Design the end wall of a small turret frame; it is used at front and rear, so 2,000 a year. Heights are from the fixed plate that the turret turns over, and y is measured across from the turning axis.

The side walls are 3 mm thick, with inner faces at y = ±22.5. Each has two slots, 3.2 wide and 4.7 high, centred 9.25 and 21.75 up, and a 3.2 mm hole at 15.5. The turret's floor sends a tab 16 wide and 3 thick through this wall, 11.1 to 14.1 up. At the front, an inner upright sends in a tab 3 thick, centred on y = 1.6, from 16.3 to 21.5 up. Screw heads on the fixed plate stand 2.4 high and must pass beneath. The arm's 0.18 N m tipping moment goes through two such walls 51 mm apart. Pupils take the frame apart and rebuild it, so no glue.

180 N mm over 51 mm is only 3.5 N per wall, so the joints decide this piece, not its strength. It is 3 mm acrylic, cut by laser.

Each end has two tabs, 4.5 mm high, that fill the side wall's slots and finish flush with its outer face. They locate the frame and take the shear. Between them, at 15.5, a T-shaped slot takes an M3 screw through the side wall. Its nut is trapped from 2.2 mm inside the edge, so the joint pulls tight and still comes apart.

The floor's tab gets an opening of 16.2 x 3.2 and the upright's tab one of 3.2 x 5.4. One outline serves both ends, so the second opening stays empty at the rear. Only 2 mm of acrylic separates the two openings, the piece's thinnest bridge.

The feet end 4 mm up, 1.6 above the screw heads, and the lower edge rises to 7 in the middle. The top is at 24.

CAD program (FreeCAD, mm):

```python
"""Cross plate. x runs across the turret, y up."""

import FreeCAD as App
import Part
from FreeCAD import Vector

SHEET = 3  # black cast acrylic, gauged to 0.1 either way: all flat pieces
PLAY = 0.2  # in slots, and between links that move on each other
LAYER = SHEET + PLAY
M3_HOLE = 3.2
NUT_AF = 5.5
NUT_H = 2.4
NUT_SEAT, T_SLOT_DEPTH = 2.2, 5.8  # a trapped nut's place, from the plate's edge
TAB_R = 1  # the corners of a tab lead it into its slot
EAR_T = 2.4
HORN_T = 1.5
HORN_SEAT = EAR_T + 3 * LAYER + SHEET  # the underside of the horn's arm
HORN_TOP = HORN_SEAT + HORN_T
TURRET_HALF = 25.5
CROSS_BOTTOM, CROSS_TOP, CROSS_FOOT, CROSS_TAB = 7, 24, 4, 4.5
CROSS_SCREW_Z = (CROSS_BOTTOM + CROSS_TOP) / 2
FLOOR_TAB = 16
FLOOR_Z = HORN_TOP - EAR_T - SHEET
SUPPORT_TAB = (16.3, 21.5)
Y_RODS = -TURRET_HALF + LAYER
Y_ELBOW_PLATE = Y_RODS + LAYER
Y_RIGHT_BEAM = Y_ELBOW_PLATE + LAYER
Y_CRANK = -Y_RIGHT_BEAM - SHEET
Y_DRIVE_ROD = Y_CRANK - LAYER
Y_LEFT_FOREARM = Y_DRIVE_ROD - LAYER
Y_LEFT_BEAM = Y_LEFT_FOREARM - LAYER
Y_SUPPORT = Y_LEFT_BEAM - LAYER


def outline(points, radius=0):
    """A polygon, its points counter-clockwise, with rounded corners."""
    wire = Part.makePolygon([Vector(x, y, 0) for x, y in points + points[:1]])
    shape = Part.Face(wire).extrude(Vector(0, 0, SHEET))
    if radius:
        corners = [e for e in shape.Edges if e.BoundBox.ZLength > SHEET / 2]
        shape = shape.makeFillet(radius, corners)
    return shape


def span(x0, x1, y0, y1, radius=0):
    return outline([(x0, y0), (x1, y0), (x1, y1), (x0, y1)], radius)


def t_slot():
    """Room for an M3 screw and its trapped nut: it enters the edge at the origin and runs along +x."""
    screw = span(-1, T_SLOT_DEPTH, -M3_HOLE / 2, M3_HOLE / 2)
    nut = span(NUT_SEAT, NUT_SEAT + NUT_H + PLAY, -(NUT_AF + PLAY) / 2, (NUT_AF + PLAY) / 2)
    return screw.fuse(nut).removeSplitter()


def cross_tabs():
    return [(CROSS_BOTTOM, CROSS_BOTTOM + CROSS_TAB), (CROSS_TOP - CROSS_TAB, CROSS_TOP)]


half = TURRET_HALF - SHEET
plate = outline([(-half, CROSS_FOOT), (-15, CROSS_FOOT), (-11, CROSS_BOTTOM), (11, CROSS_BOTTOM), (15, CROSS_FOOT), (half, CROSS_FOOT), (half, CROSS_TOP), (-half, CROSS_TOP)])
for low, high in cross_tabs():
    plate = plate.fuse(span(-TURRET_HALF, TURRET_HALF, low, high, TAB_R))
plate = plate.removeSplitter()

for x, angle in ((-half, 0), (half, 180)):
    slot = t_slot().rotated(Vector(0, 0, 0), Vector(0, 0, 1), angle)
    plate = plate.cut(slot.translated(Vector(x, CROSS_SCREW_Z, 0)))

floor_y = FLOOR_Z + SHEET / 2
floor_width = FLOOR_TAB + PLAY
plate = plate.cut(span(-floor_width / 2, floor_width / 2, floor_y - LAYER / 2, floor_y + LAYER / 2))

support_x = Y_SUPPORT + SHEET / 2
plate = plate.cut(span(support_x - LAYER / 2, support_x + LAYER / 2, SUPPORT_TAB[0] - PLAY / 2, SUPPORT_TAB[1] + PLAY / 2))

result = plate.removeSplitter()
Part.show(result)
```
